This plate closes the foot of a hanging wafer robot and places its drives. Angles and radii are from its centre; 400 are needed a year.

- Centre: screw housing, spigot 41, four M4 on 49; lift thrust 480 N.
- Two spline bearing feet, radius 70 at -37 and -143 degrees: spigot 28, flange 44 x 3 flush below, three M3 on 36.
- Two 16 mm guide rods, radius 70 at 55 and 125 degrees, end-tapped M6.
- These four places hold within 0.04 mm.
- Three posts, radius 112 at 90, 229.5 and 310.5 degrees: M5 and a 4 mm dowel each.
- Three motor brackets, radius 89.8 at -90, 12 and 168 degrees: two M5 each, 17 either side, sliding 4 mm towards centre or near spline.
- Connector panel at 124 degrees: two M4, radius 102, 22 either side.
- Round shell, bore 235, four radial M3.
- Vane and cable ties: M3.
- It carries the earth.

The plate's main job is position, so I cut every locating bore from one side in one set-up. It is a sawn 6061-T6 disc, turned and milled to 234.6 x 12, which leaves 0.2 mm all round inside the shell.

The rods stand in seats 4 mm deep. The 8 mm beneath takes the countersunk heads of their M6 screws. Bracket bolts run in slots 5.5 wide with 4 mm of travel; their heads slide in wider slots 5.5 deep from below, so 6.5 mm of plate remains under them and nothing stands proud.

The post screws sit so near the rim that a round 10 mm counterbore would leave a 0.3 mm skin (117.3 - 112 - 5). I open those counterbores through the edge. The shell screws go into M3 threads at mid-thickness. The plate isn't anodised, because brackets, posts and panel are earthed through their contact with it.

The part in CadQuery (millimetres):

```python
"""Base plate."""

import math
import cadquery as cq

CLEAR = {2: 2.4, 2.5: 2.9, 3: 3.4, 4: 4.5, 5: 5.5, 6: 6.6, 8: 9}
COUNTERBORE = {2: 4.2, 2.5: 5, 3: 6, 4: 8, 5: 10, 6: 12, 8: 15}
SINK = {3: 3, 4: 4.5, 5: 5.5, 6: 6.5, 8: 10}  # depth of the counterbore
BELT_PITCH = 3
SHELL_SCREW_ANGLES = (20, 110, 200, 290)
BASE_D, BASE_T = 234.6, 12
POST_R, POST_ANGLES = 112, (90, 229.5, 310.5)
POST_DOWEL = (110.5, 8)
SPLINE_R, SPLINE_ANGLE = 70, {"theta": -37, "reach": -143}
SPLINE_FOOT_D, SPLINE_FOOT_T, SPLINE_FOOT_SPIGOT, SPLINE_FOOT_PCD = 44, 3, 28, 36
ROD_D = 16
ROD_R = 70
ROD_ANGLES = (55, 125)
ROD_Z = 8
TEETH = {"motor": 18, "lift": 45, "driven": 72, "spline": 32, "shaft": 96, "shoulder": 56, "elbow": 28, "post": 22, "wrist": 44}
BELT_TEETH = {"lift": 92, "motor": 94, "shaft": 116, "inner": 126, "outer": 118}
BRACKET_BOLT = 17
BRACKET_SLIDE = 4
FOOT_SPIGOT = 41
FOOT_PCD = 49
LIFT_SWITCH = (-18.5, 40)
VANE_X = -14.5
VANE_SCREWS = [(-3.5, -10), (-10.5, -10)]
PANEL_ANGLE = 124
PANEL_R = 106
PANEL_T = 8
PANEL_BOLT = 22
TIE_MOUNTS = [((10, 84), 0), ((70, 70), -35), ((-52, 22), -68), ((-34, -66), -90)]  # place on the base, way of the wires
TIE_SCREW = (-8, 0)


def polar(r, angle):
    return r * math.cos(math.radians(angle)), r * math.sin(math.radians(angle))


def towards(start, end):
    return math.degrees(math.atan2(end[1] - start[1], end[0] - start[0]))


def ring(pcd, count, start=0, centre=(0, 0)):
    """The points of a bolt circle."""
    return [(centre[0] + x, centre[1] + y) for x, y in (polar(pcd / 2, start + k * 360 / count) for k in range(count))]


def solve(f, low, high):
    for _ in range(50):
        middle = (low + high) / 2
        low, high = (middle, high) if f(middle) * f(low) > 0 else (low, middle)
    return low


def pitch_r(pulley):
    return TEETH[pulley] * BELT_PITCH / math.tau


class BeltPath:
    """A belt's pitch line, anticlockwise round wheels (x, y, radius); an idler on the belt's back has a negative radius."""

    def __init__(self, wheels):
        runs = []
        for (x0, y0, r0), (x1, y1, r1) in zip(wheels, wheels[1:] + wheels[:1]):
            span = math.hypot(x1 - x0, y1 - y0)
            lean = math.asin((r0 - r1) / span)
            runs.append((math.atan2(y1 - y0, x1 - x0) + lean, span * math.cos(lean)))
        self.length = 0
        for k, (_, _, r) in enumerate(wheels):
            wrap = abs(r) * (math.copysign(1, r) * (runs[k][0] - runs[k - 1][0]) % math.tau)
            self.length += wrap + runs[k][1]


def centres(belt, large, small):
    return solve(lambda c: BeltPath([(0, 0, pitch_r(large)), (c, 0, pitch_r(small))]).length - BELT_TEETH[belt] * BELT_PITCH, 50, 150)


CENTRE = (0, 0)
RODS = [polar(ROD_R, a) for a in ROD_ANGLES]
MOTOR_R = centres("lift", "lift", "motor")
SPLINE = {axis: polar(SPLINE_R, a) for axis, a in SPLINE_ANGLE.items()}
MOTOR_SPREAD = math.degrees(math.acos((MOTOR_R ** 2 + SPLINE_R ** 2 - centres("motor", "driven", "motor") ** 2) / (2 * MOTOR_R * SPLINE_R)))
MOTOR = {"lift": polar(MOTOR_R, -90), "theta": polar(MOTOR_R, SPLINE_ANGLE["theta"] + MOTOR_SPREAD), "reach": polar(MOTOR_R, SPLINE_ANGLE["reach"] - MOTOR_SPREAD)}
DRIVEN = {"lift": CENTRE, **SPLINE}
PULL = {axis: towards(xy, DRIVEN[axis]) for axis, xy in MOTOR.items()}


def drill(points, d, depth=BASE_T, z=0):
    return cq.Workplane("XY", origin=(0, 0, z)).pushPoints(list(points)).circle(d / 2).extrude(depth)


def drill_inward(r, angle, z, d, depth):
    return cq.Solid.makeCylinder(d / 2, depth, cq.Vector(*polar(r, angle), z), cq.Vector(*polar(-1, angle), 0))


def countersink(points, m):
    """For ISO 10642 heads."""
    cone = cq.Solid.makeCone(1.12 * m, m / 2, 0.62 * m)
    return cq.Workplane("XY").pushPoints(points).eachpoint(lambda loc: cone.moved(loc))


def turned_by(angle, points):
    c, s = polar(1, angle)
    return [(x * c - y * s, x * s + y * c) for x, y in points]


FOOT_SCREWS = ring(FOOT_PCD, 4)
SPLINE_FOOT_SCREWS = ring(SPLINE_FOOT_PCD, 3)
SPLINE_FEET_SCREWS = [(x + u, y + v) for x, y in SPLINE.values() for u, v in SPLINE_FOOT_SCREWS]
POSTS = [polar(POST_R, a) for a in POST_ANGLES]
POST_DOWELS = [turned_by(a, [POST_DOWEL])[0] for a in POST_ANGLES]
PANEL_BOLTS = [(PANEL_R - PANEL_T / 2, y) for y in (-PANEL_BOLT, PANEL_BOLT)]
BRACKET_BOLTS = [(0, -BRACKET_BOLT), (0, BRACKET_BOLT)]
VANE = (VANE_X, LIFT_SWITCH[1])
TIE_SCREWS = [ring(2 * TIE_SCREW[0], 1, angle, xy)[0] for xy, angle in TIE_MOUNTS]

plate = (
    cq.Workplane("XY")
    .circle(BASE_D / 2)
    .extrude(BASE_T)
    .edges("%CIRCLE")
    .chamfer(0.5)
    .cut(drill([CENTRE], FOOT_SPIGOT))
    .cut(drill(FOOT_SCREWS, 4))
    .cut(drill(SPLINE.values(), SPLINE_FOOT_SPIGOT))
    .cut(drill(SPLINE.values(), SPLINE_FOOT_D + 1, SPLINE_FOOT_T))
    .cut(drill(SPLINE_FEET_SCREWS, 3))
    .cut(drill(RODS, ROD_D, BASE_T - ROD_Z, ROD_Z))
    .cut(drill(RODS, CLEAR[6]))
    .cut(countersink(RODS, 6))
    .cut(drill(POSTS, CLEAR[5]))
)
for angle in POST_ANGLES:  # the counterbores open into the rim
    plate = plate.cut(
        cq.Workplane("XY")
        .center(*polar(POST_R + 5, angle))
        .slot2D(10 + COUNTERBORE[5], COUNTERBORE[5], angle)
        .extrude(SINK[5])
    )
plate = (
    plate.cut(drill(POST_DOWELS, 4))
    .cut(drill(turned_by(PANEL_ANGLE, PANEL_BOLTS), CLEAR[4]))
    .cut(drill(turned_by(PANEL_ANGLE, PANEL_BOLTS), COUNTERBORE[4], SINK[4]))
    .cut(drill([(VANE[0] + x, VANE[1] + y) for x, y in VANE_SCREWS] + TIE_SCREWS, 3))
)
for width, depth in ((CLEAR[5], BASE_T), (COUNTERBORE[5], SINK[5])):  # the motor brackets slide to tension their belts
    for axis, xy in MOTOR.items():
        plate = plate.cut(
            cq.Workplane(cq.Plane(origin=(*xy, 0), xDir=(*polar(1, PULL[axis]), 0), normal=(0, 0, 1)))
            .pushPoints(BRACKET_BOLTS)
            .slot2D(BRACKET_SLIDE + width, width)
            .extrude(depth)
        )
for angle in SHELL_SCREW_ANGLES:
    plate = plate.cut(drill_inward(BASE_D / 2, angle, BASE_T / 2, 3, 8))

result = plate
```
